- Clamps the outer rings of a pair of thrust bearings in the motor of a small electric cylinder.
- All lengths run forward from the front face of the bearings.
- Housing: M11 x 0.5 female thread, from -0.2 to 2.3.
- Bearing: outer ring 10 outside and 7.7 inside; the inner ring, 5.2 outside, turns at up to 1,200 rpm and must not be touched.
- A screw with a 4.8 mm collar passes through and turns with the inner ring.
- A rubber stop, 10.6 x 5.6, is bonded to the nut's front and needs its back at 2.3.
- The nut is tightened from the front, down an 11.2 mm bore.
- Pulling loads put 113 N on it; so does the sliding nut when it runs on to the stop.
- 800 a year, for dry indoor use.

There is no room for a hexagon in an 11.2 mm bore, so this is a flat ring turned by a pin spanner: two 1.2 mm holes, 8 mm apart, right through.

It is stainless 303, 2.3 mm thick. After its edge chamfers about 1.9 mm of thread remains, nearly four turns. On roughly 30 mm² of thread, 113 N is about 4 MPa.

The rear face is recessed 0.4 mm deep out to 8.2 mm diameter. The nut therefore bears on the outer ring alone and stays clear of the turning one. The 5.4 mm bore leaves 0.3 mm round the screw's collar, and still gives the rubber stop a face to bond to, broken only by the spanner holes.

If that rear face were out of square with the thread, it would tilt the bearings. Both are cut in one chucking, and the spanner holes are drilled afterwards in a jig.

CAD program (build123d, mm):

```python
"""Bearing nut."""

from build123d import *

EDGE = 0.2  # edge break
ABUTMENT_D = 8.2
RING_NUT_D = 11  # M11 x 0.5
RING_NUT_L = 2.3
RING_NUT_BORE = 5.4
RING_RECESS = 0.4  # it bears on the outer ring alone
RING_HOLE_D = 1.2  # for a pin spanner
RING_HOLE_PITCH = 8
RING_HOLES = [(-RING_HOLE_PITCH / 2, 0), (RING_HOLE_PITCH / 2, 0)]
LOW = (Align.CENTER, Align.CENTER, Align.MIN)

with BuildPart() as nut:
    Cylinder(RING_NUT_D / 2, RING_NUT_L, align=LOW)
    chamfer(nut.edges().filter_by(GeomType.CIRCLE), EDGE)
    Hole(RING_NUT_BORE / 2)
    Cylinder(ABUTMENT_D / 2, RING_RECESS, align=LOW, mode=Mode.SUBTRACT)
    with Locations(RING_HOLES):
        Hole(RING_HOLE_D / 2)

result = nut.part
```
